The hoist's right-angle reducer sits on the drum shaft, which runs in two bearings of its own. This part hangs the reducer from the hoist plate and keeps it from turning.

Measure z down from the plate's flat underside, x along the shaft from the reducer's middle, and y across from the shaft. The reducer's top lies at z 18, spans 32 mm each way, and has M5 threads at x ±22, y ±18. Leave 0.5 mm there for a shim. Torque about the shaft peaks at 3.8 N m × 10 × 0.9 = 34 N m.

A slip ring beside the reducer must be held too. Its fork has a 4.2 mm slot, open upward, from z 22 to 32 at x −46, y 0.

Cables come down a 44 mm hole in the plate, centred at x 0, y 32; keep half of it open. A cable mount begins at x 60. The plate can be tapped where you need it. Clean room, 20 to 25 °C; 300 a year.

The gap to fill is 18 mm less the 0.5 mm shim, so this is a solid block 17.5 mm thick, 108 × 60 mm, milled on both sides from 6061-T6. No die pays at 300 a year.

The reducer's four screws come from above. Their counterbores are 6 mm deep for 5 mm heads, so the top face still lies flat on the plate, and 11.5 mm of metal stays under the heads.

The four screws into the plate come from below, at x ±46. That is outside the reducer's 32 mm, so a key reaches them with the reducer already in place. They stand 44 mm apart across the shaft: 34 N m / 0.044 m = 770 N on each pair of M5, which is little for them.

A 3.97 mm hole at x −46 grips a 4 mm pin, which stands in the slip ring's fork. The block's edge at y 30 leaves 24 of the cable hole's 44 mm open.

CAD program (CadQuery, mm):

```python
"""Reducer hanger. Here z points up: the plate's underside lies at z = -10, the shaft at y = -32 and z = -60."""

import cadquery as cq

AXLE_BODY_D = 25
HOIST_PLATE_Z = -10
DRUM_Y = -32
DRUM_Z = -60
SLIP_PIN_X = 46
CLEAR = {3: 3.4, 4: 4.5, 5: 5.5, 6: 6.6, 8: 9}
COUNTERBORE = {3: 6.5, 4: 8, 5: 10, 6: 11}
TIGHT = 0.03
REDUCERS = {"Travel": (32, 62, 0, 60, AXLE_BODY_D, 7), "Slide": (32, 62, 0, 60, 15, 15), "Hoist": (32, 62, 25, 60, 15, 10), "Turn": (26, 84, 0, 40, 10, 50)}  # half the case, motor face, offset, motor, output, ratio
REDUCER_FEET, SHIM_T = (18, 22), 0.5  # a reducer on a shaft that has two bearings of its own is shimmed to its bed; here its screws are tightened first, and the hanger's screws into the plate last

HANGER_Z = DRUM_Z + REDUCERS["Hoist"][0] + SHIM_T


def make_reducer_hanger():
    foot_y, foot_x = REDUCER_FEET
    return (
        cq.Workplane("XY", origin=(0, DRUM_Y, HANGER_Z))
        .box(108, 60, HOIST_PLATE_Z - HANGER_Z, centered=(True, True, False))
        .edges("|Z").fillet(6)
        .faces(">Z").workplane(origin=(0, DRUM_Y, HOIST_PLATE_Z))
        # slip pin
        .pushPoints([(-SLIP_PIN_X, 0)]).hole(4 - TIGHT)
        # hoist reducer screws
        .rarray(2 * foot_x, 2 * foot_y, 2, 2).cboreHole(CLEAR[5], COUNTERBORE[5], 6)
        # hanger screws
        .rarray(2 * 46, 2 * 22, 2, 2).hole(CLEAR[5])
    )


result = make_reducer_hanger()
```
